Two hundred of these a year form the front corners of a crawler's welded frame, where the robot is winched out of mud and its hood is located. Each joins the inner face of an upright plate 97 mm from the centre line, which stands 43 to 178 mm above the floor, and lies against a cross piece behind it that has M16 threads 74 mm from the centre, 62 and 162 mm up, and a clear 17.5 mm hole midway between them. On that same line it holds a towing eye with an M16 shank 27 mm long, 112 mm up, pulled forward with 2,000 N, and the 8 mm shank of a hood pin 212 mm up; the hood's ledge passes 229 mm up.

Everything lies on one vertical line, so the tab is a plain strip 43 mm wide and 185 mm tall. Its top stands 228 mm up, 1 mm under the hood's ledge, so the ledge can rest there while the hood is slid onto its pins.

The eye screws straight into the tab. Plate of 15.88 mm gives it one diameter of thread, and the last 11 mm of its shank stand free in the cross piece's 17.5 mm hole. Bending is slight: 2,000 N acts 23 mm from the upright plate, and 46 N m on a joint 135 mm high gives 8 MPa. S235 welds well and is ample.

Two 17.5 mm holes let the M16 bolts through to the cross piece, 50 mm above and below the eye. The 8 mm hole is reamed, so that the pin stands square before it is plug-welded from behind. The blank is laser-cut and tumbled, since hands reach this corner when they hook on a rope. The upper corners have 10 mm radii.

The model, in build123d:

```python
"""Front tab. X runs outward from its inner edge, which lies 54 mm from the robot's centre line; Y is the height above the floor."""

from build123d import *

PLATE_16 = 15.88
CLEARANCE = {5: 5.5, 6: 6.6, 8: 9, 10: 11, 12: 13.5, 16: 17.5}
FRAME_BOTTOM = 43
MOTOR_PLATE_Y = 97
TAB_Y, TAB_TOP = 54, 228
FRONT_BOLT_Y, FRONT_BOLT_Z = 74, (62, 162)
EYE_Z = sum(FRONT_BOLT_Z) / 2
HOOD_PIN_Z = 212
HOOD_PIN_SHANK = (8, 14)


def outline(*corners):
    """A face through the corners (u, v), or (u, v, r) where a corner is rounded."""
    with BuildSketch(mode=Mode.PRIVATE) as face:
        area = sum(a[0] * b[1] - a[1] * b[0] for a, b in zip(corners, corners[1:] + corners[:1]))
        Polygon(*[c[:2] for c in (corners if area > 0 else corners[::-1])], align=None)
        for u, v, r in (c for c in corners if len(c) == 3):
            fillet(face.vertices().sort_by_distance((u, v, 0))[0], r)
    return face.sketch


width, middle = MOTOR_PLATE_Y - TAB_Y, FRONT_BOLT_Y - TAB_Y
with BuildPart() as tab:
    extrude(outline((0, FRAME_BOTTOM, 3), (width, FRAME_BOTTOM), (width, TAB_TOP, 10), (0, TAB_TOP, 10)), amount=PLATE_16)
    with Locations(*[(middle, z) for z in FRONT_BOLT_Z]):
        Hole(CLEARANCE[16] / 2)
    with Locations((middle, EYE_Z)):
        Hole(16 / 2)
    with Locations((middle, HOOD_PIN_Z)):
        Hole(HOOD_PIN_SHANK[0] / 2)

result = tab.part
```
